- Seals the dirty-air port of a robot's dust bin each time the bin is dropped in.
- Bin's underside: flat, with a port 7.4 × 22, corners 2. Datum: the port's centre.
- Duct below: its rim, 1.4 wide, surrounds an opening of the same size and ends 2 below the bin.
- The bin can sit 0.5 off centre either way.
- The floor of the bin's well is open round the duct, 16 × 30.6; the seal must pass through.
- Only the bin's own weight and a thin, latched lid press it down, so the seal may take no more than about 2 N.
- Dust, damp, some 400 Pa of suction. The seal leaves with the bin and must not fall off.
- 200,000 a year.

With so little force to hand, a rubber gasket would hold the bin up. Soft closed-cell foam, 3 thick, is squeezed to 2 by the duct's rim. At about 15 kPa over some 85 mm² that takes 1.3 N.

The hole matches the port, so nothing narrows the air's way or catches hair. The ring is 3.5 wide. If the bin sits 0.5 off centre, at least 0.9 of the 1.4 rim still bears on foam, and the outside has width to spare. At 14.4 × 29 overall, it passes the well's opening with 0.8 all round.

A flat ring needs only a steel-rule die. It is glued to the bin, where the user sees it and can wipe it.

The model, in CadQuery:

```python
"""Port ring. The port's centre is at x = -4.5, y = 0; the face glued to the bin is the upper one, at z = 3."""

import cadquery as cq

PORT_X = -4.5
PORT_LENGTH = 22
PORT_WIDTH = 7.4
PORT_CORNER_R = 2
FOAM_THICK = 3
FOAM_WIDTH = 3.5


def port_prism(grow=0):
    return (
        cq.Workplane("XY", origin=(PORT_X, 0, 0))
        .rect(PORT_WIDTH + 2 * grow, PORT_LENGTH + 2 * grow)
        .extrude(FOAM_THICK)
        .edges("|Z")
        .fillet(PORT_CORNER_R + grow)
    )


result = port_prism(FOAM_WIDTH).cut(port_prism())
```
